A 20 litre HDPE spray tank comes from its mould without a usable mouth. We need the filler neck, to be joined to it for good and without leaks; 2,000 a year.

The tank's face round the opening is the datum. The opening is 94 mm across, in a flat wall about 3 mm thick, with a flat 115 mm across round it.

The cap is already designed. Its skirt is 32 mm deep inside and has a bore of 100.6 mm. Its thread groove is 4 mm wide, 105.8 mm across at the bottom and has a pitch of 8 mm. A foam ring under its top, from 90 to 101 mm across, is squeezed to 2 mm by the neck's end. Gloved fingers need 15 mm below the closed skirt.

Keep 80 mm clear for pouring. The cap should go on straight, even when pushed on carelessly. Pesticide and sun.

Only the same plastic welds to the tank, so the neck is HDPE, injection moulded for a true thread. Plain HDPE turns brittle in the sun, so the grade must be UV-stabilised. A flange 110 mm across and 2.5 mm thick gives the weld its width. A short spigot of 93.6 mm drops into the opening and centres the neck while it is welded. The narrowest bore is 89 mm.

The neck is 48 mm high. With 2 mm of foam and a 32 mm skirt, 15.5 mm remains above the flange for fingers.

The thread is one rib of 1.5 turns at 8 mm pitch. It stands 2.5 mm out to a diameter of 105 mm, which leaves 0.4 mm in the cap's groove. It narrows from 3.6 to 2.2 mm, so it leaves the mould, and starts and ends on the mould's parting line. Above it some 13 mm of the neck stays plain. The cap slides over that first and is square before the thread bites.

The part in build123d (millimetres):

```python
"""Tank neck. Its spigot centres it in the tank's opening; the plain end above the thread leads the cap on square."""

import math
from build123d import *

NECK_D = 100
NECK_H = 48
FILLER_D = 94
NECK_PITCH, NECK_TURNS, NECK_RIB_Z, NECK_RIB = 8, 1.5, 21, (2.5, 3.6, 2.2)  # the moulded thread's height, foot and crest
Z = Vector(0, 0, 1)
NECK_THREAD_PLANE = Plane.XY.rotated((0, 0, 90))  # the thread starts and ends on the mould's parting


def polygon(points, mode=Mode.ADD):
    clockwise = sum(a[0] * b[1] - a[1] * b[0] for a, b in zip(points, [*points[1:], points[0]])) < 0
    Polygon(*(points[::-1] if clockwise else points), align=None, mode=mode)


def turned(profile, at=(0, 0, 0), along=Z, mode=Mode.ADD):
    """A profile of (radius, height), revolved."""
    with BuildPart() as feature:
        with BuildSketch(Plane.XZ):
            polygon(profile)
        revolve(axis=Axis.Z)
    add(Plane(Vector(at), z_dir=along).location * feature.part, mode=mode)


def coil(section, pitch, start, turns, plane=Plane.XY, mode=Mode.ADD):
    """A section (radius, height), wound round the plane's normal from that height on."""
    face = Face(Wire.make_polygon([(r, 0, z) for r, z in section]))
    for k in range(math.ceil(turns)):
        turn = Solid.sweep(face, Edge.make_helix(pitch, pitch * min(1, turns - k), section[0][0]), is_frenet=True)
        add(plane.location * Pos(0, 0, start + k * pitch) * turn, mode=mode)


r, bore, (height, foot, crest) = NECK_D / 2, FILLER_D / 2, NECK_RIB
with BuildPart() as neck:
    turned([(bore - 2.4, -2.5), (bore - 0.2, -2.5), (bore - 0.2, 0), (r + 5, 0), (r + 5, 2.5), (r, 3), (r, NECK_H), (bore + 0.2, NECK_H), (bore - 0.3, 3), (bore - 2.3, 2)])
    coil([(r - 0.2, -foot / 2), (r + height, -crest / 2), (r + height, crest / 2), (r - 0.2, foot / 2)], NECK_PITCH, NECK_RIB_Z, NECK_TURNS, NECK_THREAD_PLANE)

result = neck.part
```
